A floor toy needs grip on its two driven wheels, on hard and smooth floors. The tyres are fitted by hand, without glue, and a child must not find them lying about. At two per toy that makes 200,000 a year.

- Wheel rim: 18 mm in diameter and 5 mm wide. Round its middle runs a ridge 0.4 mm high, 0.8 mm wide at its top and 1.8 mm at its foot.
- The axle is 11 mm above the floor; a few tenths more do no harm.
- The wheel turns in a window 6.2 mm wide.
- Weight: up to 4.4 N on the pair.
- Motion: about 160 rpm while rolling. At a wall the wheels swivel on the spot, and one of them slips sideways and backward under load.

Grip and a fit without glue both call for something elastic. TPE does it, and it runs on the same kind of moulding machine as hard plastic, with no curing.

The tyre's bore is 17.5 mm for an 18 mm rim. That 2.9% of stretch holds it on, yet it still goes on by hand. A groove inside matches the ridge on the rim, and this is what resists the sideways scrubbing at a wall.

Outside it measures 22 mm, with 2.25 mm of rubber. On the rim it grows by about 0.2 mm in radius, which the axle's height allows. Width is 5 mm, the same as the rim, so 0.6 mm stays free at each side of the window.

The outer edges are rounded to 1 mm, so they slide over the floor in a swivel and don't dig in. In the mould the tyre is simply stripped off its core, as the groove is shallow and the material soft.

The model, in build123d:

```python
"""Tyre."""

from math import acos, cos, tan
from build123d import *

WHEEL_R = 11
RIM_R = 9
WHEEL_W = 5
RIDGE = 0.4
TYRE_CORNER = 1
TYRE_STRETCH = 0.25


def bends(corners):
    """Each corner with its radius, the ways in and out, and the angle that it turns by."""
    points = [Vector(x, z) for x, z, _ in corners]
    for k, point in enumerate(points):
        into, out = (point - points[k - 1]).normalized(), (points[(k + 1) % len(points)] - point).normalized()
        yield point, corners[k][2], into, out, acos(min(into.dot(out), 1)) * (1 if into.cross(out).Z > 0 else -1)


def spans(corners):
    """The outline's arcs and lines in turn, each as its control points with their weights."""
    arcs = [[(p - a * r * tan(abs(t) / 2), 1), (p, cos(t / 2)), (p + b * r * tan(abs(t) / 2), 1)] for p, r, a, b, t in bends(corners)]
    return [span for arc, after in zip(arcs, arcs[1:] + arcs[:1]) for span in (arc, [arc[2], after[0]])]


def outline(corners):
    """The outline as a face on the XY plane."""
    edges = []
    for span in spans(corners):
        (a, _), (b, _) = span[0], span[-1]
        if (b - a).length > 1e-6:
            edges.append(Edge.make_tangent_arc(a, span[1][0] - a, b) if len(span) == 3 else Edge.make_line(a, b))
    return Face(Wire(edges))


half, seat = WHEEL_W / 2, RIM_R - TYRE_STRETCH
with BuildPart() as tyre:
    with BuildSketch(Plane.XZ):
        inside = [(seat, half, 0), (seat, 0.9, 0), (seat + RIDGE, 0.4, 0), (seat + RIDGE, -0.4, 0), (seat, -0.9, 0), (seat, -half, 0)]
        add(outline([*inside, (WHEEL_R, -half, TYRE_CORNER), (WHEEL_R, half, TYRE_CORNER)]))
    revolve(axis=Axis.Z)

result = tyre.part
```
